The underside of a chilled chamber is a flat steel ring, Ø241 with a Ø80 bore, that coolant can bring to −15 °C in a 22 °C room; it needs insulating against heat and sweating, on 40 machines a year. Seen from above and measured from the ring's centre, four Ø20 feet stand at radius 106 (45°, 135°, 225° and 315°), two hose fittings with 19 mm hexagons at radius 71 (135° and 315°), and a Ø8 sensor with a 13 mm nut, 4 mm high, at radius 106 (180°), while twelve screw heads stand 5 mm down from the ring on circles of 90 and 200. A 6 mm foam wrap round the chamber ends level with the ring's underside, a separate plug closes the area under the bore, and a bed plate lies 25 mm below the ring.

I stick one flat ring of closed-cell foam over the whole underside. Closed cells keep moist air from reaching the cold steel, and a self-adhesive sheet needs no fixings. It is laser-cut, which costs no tool at 40 a year.

At 13 mm thick it passes about 0.04 × 0.045 × 37/0.013 = 5 W. The foam gives way over the 5 mm screw heads and still leaves some 8 mm under them, and 12 mm of air remains above the bed plate.

The outside is Ø253, so the ring also covers the lower end of the 6 mm wrap and leaves no cold seam at the corner. The Ø80 hole in the middle is left to the plug.

Holes of Ø20 fit closely round the four feet. The same size goes over the two hose fittings, whose hexagons measure 21.9 mm across corners, so the foam hugs them. A Ø8 hole fits closely round the sensor itself, and the foam gives way over the 4 mm nut as it does over the screw heads. A Ø16 hole would clear the nut, but leave it and up to 1.5 mm of cold steel round it open to moist air, and they would sweat.

The model, in build123d:

```python
"""Jacket lagging."""

from build123d import *

CHAMBER_D = 241
STUD_CIRCLE = 212
CHAMBER_H = 70
CHANNEL_R = 71
JACKET_BORE = 80
JACKET_T = 8
SPACER_D = 20
WRAP_T = 6
UNDERLAY_T = 13
LID_SENSOR_D = 8  # the foam gives way over the sensor's nut
LOW, CUT = (Align.CENTER, Align.CENTER, Align.MIN), Mode.SUBTRACT
RIGHT = (1, 0, 0)
LEFT = (-1, 0, 0)
BACK = (0, 1, 0)
UP = (0, 0, 1)
DOWN = (0, 0, -1)
HERE = Location()


def aim(at, way, x=None):
    return Location(Plane(at, x or (BACK if way in (LEFT, RIGHT) else RIGHT), way))


def ring_of(count, circle, start=0, z=0, way=UP):
    return [Rot(0, 0, start + k * 360 / count) * aim((circle / 2, 0, z), way) for k in range(count)]


def out(at, z):
    return at * Pos(0, 0, z)


CHAMBER_FEET = ring_of(4, STUD_CIRCLE, 45, -CHAMBER_H, DOWN)
JACKET_PORTS = ring_of(2, 2 * CHANNEL_R, -45, -CHAMBER_H - JACKET_T, DOWN)
LID_SENSOR_WAY = aim((-STUD_CIRCLE / 2, 0, -CHAMBER_H), DOWN)


def rod(d, z0, z1, *places, mode=Mode.ADD):
    with Locations(*[out(at, z0) for at in places or [HERE]]):
        Cylinder(d / 2, z1 - z0, align=LOW, mode=mode)


def bore(d, z0, z1, *places):
    rod(d, z0, z1, *places, mode=CUT)


def through(d, *spots):
    """Holes through a flat plate, at the x and y of each place."""
    bore(d, -20, 20, *[Pos(at.position.X, at.position.Y) for at in spots])


with BuildPart() as ring:
    rod(CHAMBER_D + 2 * WRAP_T, -UNDERLAY_T, 0)
    through(JACKET_BORE, HERE)
    through(SPACER_D, *CHAMBER_FEET, *JACKET_PORTS)
    through(LID_SENSOR_D, LID_SENSOR_WAY)

result = ring.part
```
